Frame of a wrist-driven left-hand prosthesis. Datum: middle of the wrist axis; x to the fingers, y to the little finger, z up, mm.

- Hinge: 9.8 journals with 15 flanges, outer faces at y ±36.5; washers end at y ±31.5. Hub lobes, radius 9 to 15, front faces 60° above x, must stop it 10° back.
- Soft socket inside: 58 wide, z −21.5 to 23, ending at x 60, with three M4 hexagon nuts (7 across flats) in its wall, standing 2.1 out of it, at x 26, turned −44°, 32° and 158° from straight up toward the little finger.
- Knuckles: (88, −31, 9), (88, −13.5, 9.5), (88, 4.5, 8), (84, 22.5, 3.5); thumb (46, −31.5, −47), pointing 38° down and 3° toward −y, its back underneath and rolled 16° toward −y. Index to little finger point 7°, 5°, 6° and 2° down, the ring finger also 1° and the little finger 3.5° toward −y.
- Each digit: boss 20 diameter, 16.6 wide, turning 90°; metal tang 6 × 10, reaching 22 behind the knuckle, tapped M3 at 16.5; it reaches 4.5 from the knuckle axis toward the digit's back and 5.5 toward its underside. It is the tail of a fork 6 thick, whose round crown, radius 9.5 about that axis, bears on the frame.
- Cords, 0.8: four arrive over the wrist at z 36, the thumb's at (0, −28, 14). Each meets its digit 9.4 from the knuckle axis, 5.5 off the digit's middle on the side toward the middle of the hand. Those of index, middle finger and thumb go round the digit, come back 5.5 off its middle on the other side and end in this frame: two in 2.8 knots, the thumb's in an M3 adjusting screw.
- Palm pad, rising 23° toward the fingers: four 3.5 studs with 4.7 barbs, pitch 20 × 18, about (50, 6, −18).
- 100 N on the palm at x 55. Sweat, rain.
- 200 a year, each to measure.

Five curved cord ways must pass between a made-to-measure hollow and a hand-shaped skin. PA12 powder printing builds them in one piece and needs no tool per wearer.

The back is about 6.5 mm thick over the socket, enough for 2.2 mm channels with 10 mm bends. The channels take PTFE liners, and 1.5 mm windows let the powder out.

Two ears flare from the sides to the hinge, with bores reamed in line to 10 mm. A tooth inside each meets the hub's lobe about 12 mm from the axis, so the palm load puts 230 N on each (5.5 N m / 2 / 0.012).

Each digit gets a round bay of 10.7 mm radius and a pocket 0.1 mm clear of the tang all round, with a flared mouth. Powder printing errs by about 0.2 mm on such a size, as much as the pocket's whole play, so some tangs would not go into a pocket left as printed: each pocket is tried with its tang, and a tight one is filed until the tang slides in. A screw holds the tang: from the palm for the fingers, from outside for the thumb. Hollows behind and between the tangs take out material.

Grooves from the wrist opening let the socket's nuts slide in without turning.

The model, in FreeCAD:

```python
"""Hand body."""

import math
import FreeCAD as App
import Part
from FreeCAD import Vector

RUN = 0.2
GAP = 0.3
M3_CLEAR = 3.4
M4_CLEAR = 4.5
M4_SINK = 8.96
CORD_D, CORD_HOLE, KNOT_D = 0.8, 1.2, 2.8
CHANNEL_D = 2.2
CHANNEL_R = 10
LONG, SHORT = 38, 33
FORK_W = 6
CORD_Y = 5.5
GROOVE_R = 9
LOOP_SLOT = 1.5
CORD_LEAVES = 212
FORK_R = 9.5
FORK_CHIN = 5.5
BOLSTER_FROM, BOLSTER_TO = 112, 142  # where the hood bears on the fork's crown
TANG_END, TANG_TOP, TANG_SCREW = -22, 4.5, -16.5
FINGERS = [("index", (88, -31, 9), 7, 0, LONG, "short", 1), ("middle", (88, -13.5, 9.5), 5, 0, LONG, "long", 1),
           ("ring", (88, 4.5, 8), 6, -1, LONG, "ring", -1), ("little", (84, 22.5, 3.5), 2, -3.5, SHORT, "short", -1)]
THUMB_AT, THUMB_SLOPE = (46, -31.5, -47), 38
THUMB_SPLAY, THUMB_ROLL = 3, 16  # it closes toward the gap between index and middle finger
HAND_ROWS = [(6, -32, 32, -26, 29, (2, 2.3, 2.3), 0), (20, -33, 32.5, -27, 29.5, (2.1, 2.3, 2.3), 0),
             (34, -35, 33.5, -25, 29.5, (2.4, 2.3, 2.4), 0), (48, -37.5, 34.5, -19, 28.5, (2.6, 2.3, 2.6), 1),
             (62, -39.5, 35.5, -12, 26.5, (3.1, 2.3, 3.2), 3.5), (76, -42, 36, -8, 24.5, (4.6, 2.4, 4), 3),
             (90, -42, 34, -7, 23.5, (5.2, 2.5, 4), 1)]
FLUTES, FLUTE_W = (-0.5, -0.03, 0.52), 0.15  # valleys between the four ribs, in half widths
HAND_MOUTH = [(20, 33), (17.5, 26), (13, 17), (10.5, 0), (11.5, -15), (16, -36)]
HOOD_EDGE = [(83, -46), (87, -10), (80, 40)]
CORINGS = [(-34, 14.5, -6.5, 15.5, 63.5), (-26, -18.5, -5, 13.5, 72), (-8.3, -0.3, -6, 13.5, 72), (9.8, 13.8, -5, 12.5, 71)]  # sides, floor, roof, end
BACK_CORINGS, BACK_CORING, BACK_CORING_AT, BACK_SLOPE = (-12.4, 6.4), (24, 5.6), (50.5, 0, 24), 7  # between the channels
PALM_CORING, PALM_CORING_AT = (10, 40, 4), (0, -8, 3)  # between the pad's studs
BAY_R, BAY_W = 10.7, 18.4
CHANNELS = [((19, -11.4, 24.4), 15), ((19.5, -5, 25.8), 16), ((19.5, 1.4, 25.9), 17.5), ((19.5, 5.9, 25.8), 22.5)]
FUNNEL_D, FUNNEL_L, FUNNEL_ANGLE = 1.5, 4, 18  # its throat stops the liner
WINDOWS, WINDOW_L = (20, 36), 8  # along each finger's channel; they open it to the hollow, for clearing the powder
THUMB_CHANNEL, THUMB_LEAVES = [(13.2, -28.2, 10.8), (17.8, -29.3, 9.3), (27, -31.8, 0.3), 16], 270  # three corners and the last run
FIXED_LEAVES, FIXED_RUN, FIXED_POCKETS = 250, 14, (9, 4)  # the fixed ends of the cord of index and middle finger
ADJUSTER_SEAT = 21
ADJUSTER_SPLAY = 10
ADJUSTER_L = 10
ADJUSTER_BOSS = 8
ADJUSTER_ROOM = 10
MOUNT_ROWS = [(-45, 12, 19, -22, -1, 2.2, 0), (-30, 15, 9, -18, 7, 2.4, 0.2), (-15, 13.5, 2, -13, 12, 2.9, 0.7), (0, 12, 0, -11, 13.5, 3.6, 1)]
MOUNT_BLEND, COLLAR_AT, COLLAR_LEAN, COLLAR_W, COLLAR_H = 4, (28, -24, -29), (-14, -16), 1.8, 0.5
MOUNT_CORING = [((23, -13, -10), 9), ((24, -20, -27), 7.5), ((25, -22, -38), 4)]
RAIL_FROM, RAIL_TO, RAIL_R, RAIL_H = 15, 60, 2.4, 0.8
SOCKET_ROWS = [(1, 27, -20.5, 22), (12, 28.5, -21.5, 23.2), (23, 28.8, -21.5, 23), (34, 29, -19.8, 22), (43, 28.5, -16, 20), (51, 26.5, -11.5, 17.5)]
SOCKET_DOME, SOCKET_WALL, SOCKET_N = 9, 2.5, (2.1, 2.3, 2.3)
SKIRT_WAIST = 1.2
ROOM_ROWS = [(x, -half, half, z0, z1, SOCKET_N) for x, half, z0, z1 in SOCKET_ROWS[:3]] + [  # the hand body's hollow
    (34, -30, 30, -20.1, 22.1, (2.45, 2.45, 2.35)), (47, -34, 31.5, -14.5, 19.5, (3.6, 3.1, 2.8)), (60.5, -36.3, 32.5, -8.5, 17.5, (4.4, 2.8, 3.2))]
SOCKET_SCREWS, SOCKET_HEAD, SOCKET_SEAT_D = [(25.6, -44.5), (25.6, 32.5), (25.6, 158)], 9.3, 9.6  # x, angle from the back of the hand; head over the lining
ANCHOR_FLATS = 7
ANCHOR_L = 3.8
ANCHOR_COVER = 0.8
PAD_AT = (50, 6, -18)
PAD_SLOPE = 23
PAD_STUDS, STUD_D, STUD_L, STUD_NECK, STUD_BARB = (20, 18), 3.5, 2.8, 1.4, 0.6
WRIST_BACK = 10
HUB_R = 9
HUB_IN = 26
ARCH_OUT = 30.5
WASHER_T = 1
EAR_OUT = 36.5
EAR_R = 10
EAR_IN = ARCH_OUT + WASHER_T + GAP / 2
EAR_ROWS = [(HUB_IN, 46, 12), (33, 21, 10.7), (EAR_OUT, 12, EAR_R)]  # y, reach toward the fingers, half height
SHOULDER_X = 10
LOBE_START = 60
SLEEVE_D, SLEEVE_FLANGE_D, SLEEVE_FLANGE = 10, 15, 1.5
CORD_R = GROOVE_R + CORD_D / 2


def pos(point):
    return App.Placement(Vector(point), App.Rotation())


def rot(x, y, z):
    """Turns about x, then the new y, then the new z."""
    return App.Placement(Vector(), App.Rotation(Vector(1, 0, 0), x) * App.Rotation(Vector(0, 1, 0), y) * App.Rotation(Vector(0, 0, 1), z))


def frame(origin, x, z):
    return App.Placement(origin, App.Rotation(x, z.cross(x), z, "ZXY"))


def put(place, shape):
    return shape.transformed(place.toMatrix())


def polar(r, angle):
    return Vector(r * math.cos(math.radians(angle)), r * math.sin(math.radians(angle)), 0)


def side(point, y=0):
    """A point of a side profile, in space."""
    return Vector(point[0], y, point[1])


def arc(r, start, end):
    """An arc of a side profile, about the origin."""
    return Part.Arc(*[side(polar(r, angle)) for angle in (start, (start + end) / 2, end)])


def spline(points):
    curve = Part.BSplineCurve()
    curve.interpolate(points)
    return curve


def polygon(points):
    return Part.makePolygon([*points, points[0]])


def outline(curve, points):
    """A face bounded by a curve and a polyline from its end back to its start."""
    line = Part.makePolygon([curve.EndPoint, *points, curve.StartPoint])
    return Part.Face(Part.Wire([curve.toShape(), *line.Edges]))


def joined(one, other):
    """A face bounded by two arcs and the lines that join them."""
    return Part.Face(Part.Wire([one.toShape(), Part.makeLine(one.EndPoint, other.StartPoint),
                                other.toShape(), Part.makeLine(other.EndPoint, one.StartPoint)]))


def slab(face, y0, y1):
    """A side profile, extruded from y0 to y1."""
    return face.translated(Vector(0, y0, 0)).extrude(Vector(0, y1 - y0, 0))


def rod(place, r, z0, z1):
    """A cylinder along the z axis of a place."""
    return put(place, Part.makeCylinder(r, z1 - z0, Vector(0, 0, z0)))


def rounded_block(length, width, height, r):
    """A block on the origin, with its upright edges rounded."""
    block = Part.makeBox(length, width, height, Vector(-length / 2, -width / 2, 0))
    return block.makeFillet(r, [e for e in block.Edges if abs(e.CenterOfMass.z - height / 2) < 1e-6])


def loft(wires, ruled=False):
    return Part.makeLoft(wires, True, ruled, False, 8)


def section(x, y0, y1, z0, z1, n, flute=0, count=24):
    """A full oval across x. n: 2 is an ellipse, 5 nearly square."""
    powers, points = n if isinstance(n, tuple) else (n, n, n), []
    for k in range(count):
        s, c = math.sin(math.tau * (k + 0.5) / count), -math.cos(math.tau * (k + 0.5) / count)
        power = powers[2] if c < 0 else powers[s > 0]
        r = (abs(s) ** power + abs(c) ** power) ** (-1 / power)
        dip = flute * sum(math.exp(-((r * s - u) / FLUTE_W) ** 2) for u in FLUTES) if c > 0 else 0
        points.append(Vector(x, (y0 + y1 + (y1 - y0) * r * s) / 2, (z0 + z1 + (z1 - z0) * r * c) / 2 - dip))
    curve = Part.BSplineCurve()
    curve.interpolate(Points=points, PeriodicFlag=True, Parameters=[float(k) for k in range(count + 1)])
    return Part.Wire([curve.toShape()])


DOME = [(math.sin(math.radians(a)), math.cos(math.radians(a))) for a in (20, 38, 54, 68, 78, 85)]  # advance, size


def pipe(corners, outer):
    """A channel, or the liner in it."""
    path, start = [], corners[0]
    for before, corner, after in zip(corners, corners[1:], corners[2:]):
        into, out = (corner - before).normalize(), (after - corner).normalize()
        half = into.getAngle(out) / 2
        tangent = CHANNEL_R * math.tan(half)
        begin, end = corner - into * tangent, corner + out * tangent
        middle = corner + (out - into).normalize() * (CHANNEL_R / math.cos(half) - CHANNEL_R)
        path += [Part.makeLine(start, begin), Part.Arc(begin, middle, end).toShape()]
        start = end
    path.append(Part.makeLine(start, corners[-1]))
    profile = Part.Wire([Part.Circle(corners[0], corners[1] - corners[0], outer / 2).toShape()])
    return Part.Wire(path).makePipeShell([profile], True, False)


def leaving(angle, run, cheek):
    """A point of the cord, a run beyond where it leaves a cheek's groove."""
    return side(polar(CORD_R, angle) + polar(run, angle - 90), cheek * CORD_Y)


MOUNT = pos(THUMB_AT) * rot(0, THUMB_SLOPE, 0)
THUMB = MOUNT * rot(0, 0, -THUMB_SPLAY) * rot(180 - THUMB_ROLL, 0, 0)
ADJUSTER = THUMB * pos(leaving(THUMB_LEAVES, 0, 1)) * rot(0, 0, -ADJUSTER_SPLAY) * rot(0, -90, 0) * pos((0, 0, ADJUSTER_SEAT))
PALM = pos(PAD_AT) * rot(0, -PAD_SLOPE, 0)
DIGITS = [(name, pos(at) * rot(0, 0, splay) * rot(0, droop, 0), *rest) for name, at, droop, splay, *rest in FINGERS] + [("thumb", THUMB, LONG, "thumb", -1)]

hand_skin = loft([section(*row, 56) for row in HAND_ROWS])


def socket_body(wall=0):
    """The socket's outside, or with a wall the room for the limb."""
    rows = [(x, half - wall - SKIRT_WAIST * (wall > 0 and x == SOCKET_ROWS[1][0]), z0 + wall, z1 - wall) for x, half, z0, z1 in SOCKET_ROWS]
    x, half, z0, z1 = rows[-1]
    mid, high = (z0 + z1) / 2, (z1 - z0) / 2
    rows += [(x + (SOCKET_DOME - wall) * ahead, half * size, mid - high * size, mid + high * size) for ahead, size in DOME[1:]]
    return loft([section(x, -half, half, z0, z1, SOCKET_N) for x, half, z0, z1 in rows])


def meets(body, start, direction):
    """Where a line from inside leaves a body, and the normal there."""
    inside = Part.makeLine(start, start + direction * 200).common(body)
    point = max([v.Point for v in inside.Vertexes], key=lambda p: p.dot(direction))
    face = min(body.Faces, key=lambda f: f.distToShape(Part.Vertex(point))[0])
    return point, face.normalAt(*face.Surface.parameter(point))


def socket_fixings():
    """The place of each socket screw's axis on the lining, square to it, with x toward the fingers."""
    lining = socket_body(SOCKET_WALL)
    hits = [meets(lining, Vector(x, 0, 0), Vector(0, math.sin(math.radians(angle)), math.cos(math.radians(angle)))) for x, angle in SOCKET_SCREWS]
    return [frame(point, Vector(1, 0, 0) - normal * normal.x, normal) for point, normal in hits]


def stud_feet():
    """Where the pad's studs enter the palm."""
    down = PALM.Rotation.multVec(Vector(0, 0, -1))
    return [meets(hand_skin, PALM.multVec(Vector(i * PAD_STUDS[0] / 2, j * PAD_STUDS[1] / 2, 10)), down)[0] for i in (1, -1) for j in (1, -1)]


def cord_way(k):
    """Corners of a cord's channel, from the wrist to the knuckle."""
    _, place, _, _, cheek = DIGITS[k]
    if k < len(FINGERS):
        *corners, run, angle = *CHANNELS[k], CORD_LEAVES
    else:
        *corners, run, angle = *THUMB_CHANNEL, THUMB_LEAVES
    return [*[Vector(corner) for corner in corners], place.multVec(leaving(angle, run, cheek)), place.multVec(leaving(angle, 0, cheek))]


def ear(hand):
    """A wrist ear that flares into the side of the shell; the tooth inside it meets the hub's lobe."""
    wires = []
    for y, reach, half in EAR_ROWS:
        x = (reach - EAR_R) / 2
        ellipse = Part.Ellipse(Vector(-EAR_R, hand * y, 0), Vector(x, hand * y, -half), Vector(x, hand * y, 0))
        wires.append(Part.Wire([ellipse.toShape()]))
    tooth = LOBE_START - WRIST_BACK
    back, high = SHOULDER_X - 4 * EAR_R, 2 * EAR_R
    room = outline(arc(HUB_R + GAP, 0, tooth), [side(p) for p in (
        (SHOULDER_X, SHOULDER_X * math.tan(math.radians(tooth))), (SHOULDER_X, high), (back, high),
        (back, -high), (SHOULDER_X, -high), (SHOULDER_X, 0))])
    return loft(wires).cut(slab(room, -EAR_IN, EAR_IN))


def mount(grow=0):
    return put(MOUNT, loft([put(rot(180 - share * THUMB_ROLL, 0, 0), section(x, -shift - half - grow, half - shift + grow, z0 - grow, z1 + grow, n))
                            for x, half, shift, z0, z1, n, share in MOUNT_ROWS]))


def collar():
    """The raised band round the root of the thumb's mount."""
    band = Part.makeBox(60, 60, COLLAR_W, Vector(-30, -30, -COLLAR_W / 2))
    return put(pos(COLLAR_AT) * rot(*COLLAR_LEAN, 0), band).common(mount(COLLAR_H))


def rail():
    """The slim rib that runs forward from the wrist ear on the little-finger side."""
    line = [meets(hand_skin, Vector(RAIL_FROM + (RAIL_TO - RAIL_FROM) * k / 2, 0, 0), Vector(0, 1, 0))[0] - Vector(0, RAIL_R - RAIL_H, 0) for k in range(3)]
    path = spline(line).toShape()
    profile = Part.Wire([Part.Circle(line[0], path.tangentAt(path.FirstParameter), RAIL_R).toShape()])
    rib = Part.Wire([path]).makePipeShell([profile], True, False)
    return rib.fuse(put(pos(line[-1]) * rot(0, 0, -90), Part.makeSphere(RAIL_R + 0.5)))


def fork_screw(k):
    """The fingers' screws go in from the palm, the thumb's from the outside of its mount."""
    name, place, *_ = DIGITS[k]
    if name == "thumb":
        return place * pos((TANG_SCREW, 0, TANG_TOP + 3))
    return place * pos((TANG_SCREW, 0, -FORK_CHIN - 3)) * rot(180, 0, 0)


part = hand_skin.fuse(mount())
skin, cone = sorted([f for f in part.Faces if isinstance(f.Surface, Part.BSplineSurface)], key=lambda f: f.Area)[:-3:-1]
part = part.makeFillet(MOUNT_BLEND, [e for e in cone.Edges if any(e.isSame(other) for other in skin.Edges)])
thumb_end = min(part.Faces, key=lambda f: f.distToShape(Part.Vertex(*THUMB_AT))[0])
part = part.makeFillet(1, thumb_end.Edges)

# mouth toward the wrist
mouth = outline(spline([side(p) for p in HAND_MOUTH]), [side((-10, HAND_MOUTH[-1][1])), side((-10, HAND_MOUTH[0][1]))])
part = part.cut(slab(mouth, -50, 50))
part = part.makeFillet(1.5, min(part.Faces, key=lambda f: f.CenterOfMass.x).OuterWire.Edges)

# edge of the hood over the knuckles
hood = outline(Part.Arc(*[Vector(x, y, -30) for x, y in HOOD_EDGE]), [Vector(100, HOOD_EDGE[-1][1], -30), Vector(100, HOOD_EDGE[0][1], -30)])
part = part.cut(hood.extrude(Vector(0, 0, 60)))
part = part.makeFillet(1, max(part.Faces, key=lambda f: f.CenterOfMass.x).Edges)

part = part.fuse(rail())
part = part.fuse(collar())
part = part.fuse(rod(ADJUSTER, ADJUSTER_BOSS / 2, BAY_R - ADJUSTER_SEAT - 1, 1))
part = part.cut(rod(ADJUSTER, ADJUSTER_ROOM / 2, 0, 2 * ADJUSTER_L))
for hand in (1, -1):
    part = part.fuse(ear(hand))
    place = App.Placement(Vector(0, hand * EAR_OUT, 0), App.Rotation(Vector(0, 0, 1), Vector(0, hand, 0)))
    part = part.cut(rod(place, SLEEVE_FLANGE_D / 2 + GAP, -SLEEVE_FLANGE - GAP / 2, EAR_OUT - ARCH_OUT))
    part = part.cut(rod(place, SLEEVE_D / 2, ARCH_OUT - EAR_OUT, 0))
part = part.cut(loft([section(*row) for row in ROOM_ROWS]))
part = part.cut(loft([Part.Wire([Part.Circle(Vector(centre), Vector(0, 0, 1), r).toShape()]) for centre, r in MOUNT_CORING]))

for y0, y1, z0, z1, end in CORINGS:  # behind and between the forks
    start = SOCKET_ROWS[-1][0]
    coring = rounded_block(y1 - y0, z1 - z0, end - start, min(y1 - y0, z1 - z0) / 3)
    place = App.Placement(Vector(start, (y0 + y1) / 2, (z0 + z1) / 2), App.Rotation(Vector(1, 1, 1), 120))
    part = part.cut(put(place, coring))
for y in BACK_CORINGS:
    r = BACK_CORING[1] / 2
    x = BACK_CORING[0] / 2 - r
    slot = joined(Part.Arc(Vector(x, y - r, 0), Vector(x + r, y, 0), Vector(x, y + r, 0)),
                  Part.Arc(Vector(-x, y + r, 0), Vector(-x - r, y, 0), Vector(-x, y - r, 0)))
    part = part.cut(put(pos(BACK_CORING_AT) * rot(0, BACK_SLOPE, 0), slot.extrude(Vector(0, 0, -12))))
length, width, r = PALM_CORING
part = part.cut(put(PALM * pos(PALM_CORING_AT), rounded_block(length, width, 12, r)))

# A bay, a pocket and a screw for each digit, and its cord's channel
for k, (name, place, *_) in enumerate(DIGITS):
    y0, y1 = (-BAY_W if name in ("index", "thumb") else -BAY_W / 2), (BAY_W if name in ("little", "thumb") else BAY_W / 2)
    bay = outline(arc(BAY_R, 90, 180), [side(p) for p in ((-BAY_R, -2 * BAY_R), (BAY_R, -2 * BAY_R), (BAY_R, BAY_R))])
    part = part.cut(put(place, slab(bay, y0, y1)))
    bolster = joined(arc(BAY_R + GAP, BOLSTER_FROM, BOLSTER_TO), arc(FORK_R + RUN / 2, BOLSTER_TO, BOLSTER_FROM))
    part = part.fuse(put(place, slab(bolster, -(FORK_W - GAP) / 2, (FORK_W - GAP) / 2)))
    pocket = []
    for x, ease in ((TANG_END, 0.1), (-BAY_R - 1, 0.1), (-BAY_R + 2, 1.3)):  # the tang's pocket; a tight one is filed until the tang slides in
        half, low, high = FORK_W / 2 + ease, -FORK_CHIN - ease, TANG_TOP + ease
        pocket.append(polygon([Vector(x, -half, low), Vector(x, half, low), Vector(x, half, high), Vector(x, -half, high)]))
    part = part.cut(put(place, loft(pocket, ruled=True)))
    part = part.cut(rod(fork_screw(k), 3.1, 0, 16))
    part = part.cut(rod(fork_screw(k), M3_CLEAR / 2, -8, 0))
    first, second, *rest = cord_way(k)
    part = part.cut(pipe(cord_way(k), CHANNEL_D))
    part = part.cut(Part.makeCone(FUNNEL_D / 2, FUNNEL_D / 2 + FUNNEL_L * math.tan(math.radians(FUNNEL_ANGLE)), FUNNEL_L, first, first - second))
    if name == "thumb":
        windows = [((a + b) * 0.5, b - a, Vector(0, 1, 0)) for a, b in ((second, rest[0]), rest[:2])]
    else:
        windows = [(first + (second - first).normalize() * run, second - first, Vector(0, 0, -1)) for run in WINDOWS]
    for at, along, inward in windows:
        window = Part.makeBox(WINDOW_L, LOOP_SLOT, 2 * WINDOW_L, Vector(-WINDOW_L / 2, -LOOP_SLOT / 2, 0))
        part = part.cut(put(frame(at, along, along.cross(inward).cross(along)), window))

# The fixed ends of the doubled cords: the index's knot pocket opens to the outside, the middle finger's to the hollow; the thumb has its adjuster
for (_, place, _, _, cheek), depth in zip(DIGITS, FIXED_POCKETS):
    groove, knot = [place.multVec(leaving(FIXED_LEAVES, run, -cheek)) for run in (0, FIXED_RUN)]
    part = part.cut(Part.makeCylinder(CORD_HOLE / 2, FIXED_RUN, groove, knot - groove))
    part = part.cut(Part.makeCylinder(KNOT_D / 2, depth, knot + Vector(0, KNOT_D / 2, 0), Vector(0, -1, 0)))
part = part.cut(rod(ADJUSTER, 4 / 2, -4, 0))  # M3 insert
part = part.cut(rod(ADJUSTER, M3_CLEAR / 2, BAY_R - ADJUSTER_SEAT - 1, 0))

# Each socket screw's seat, and the groove from the mouth in which its nut slides and cannot turn
for place in socket_fixings():
    head = place * pos((0, 0, SOCKET_HEAD))
    part = part.fuse(put(head, Part.makeCone(SOCKET_SEAT_D / 2 + 3, SOCKET_SEAT_D / 2, 3.5, Vector(0, 0, -3.5))))
    part = part.cut(rod(head, M4_CLEAR / 2, -SOCKET_HEAD, 0))
    part = part.cut(put(head, Part.makeCone(0, M4_SINK / 2, M4_SINK / 2, Vector(0, 0, -M4_SINK / 2))))
    part = part.cut(rod(head, M4_SINK / 2, 0, SOCKET_HEAD))
    roof, wide = place * pos((0, 0, ANCHOR_COVER + ANCHOR_L)), ANCHOR_FLATS + GAP
    nut_r = wide / 2 / math.cos(math.radians(30))
    back, half = -nut_r - GAP, wide / 2
    nut = Part.Face(polygon([Vector(back, -half, 0), Vector(nut_r / 2, -half, 0), Vector(nut_r, 0, 0), Vector(nut_r / 2, half, 0), Vector(back, half, 0)]))
    nut = put(roof, nut.extrude(Vector(0, 0, -ANCHOR_L)))
    groove = Part.Face(polygon([Vector(back, -half, -ANCHOR_L), Vector(back, half, -ANCHOR_L), Vector(back, half, 0), Vector(back, -half, 0)]))
    groove = put(roof, groove).extrude(Vector(SHOULDER_X - place.Base.x, 0, 0))
    part = part.cut(nut.fuse(groove).removeSplitter())
for foot in stud_feet():
    place = App.Placement(foot, PALM.Rotation) * pos((0, 0, STUD_NECK))
    part = part.cut(rod(place, STUD_D / 2, -2 * STUD_NECK, 0))
    part = part.cut(rod(place, STUD_D / 2 + STUD_BARB + GAP, 0, STUD_L - STUD_NECK + GAP))

result = part
Part.show(result)
```
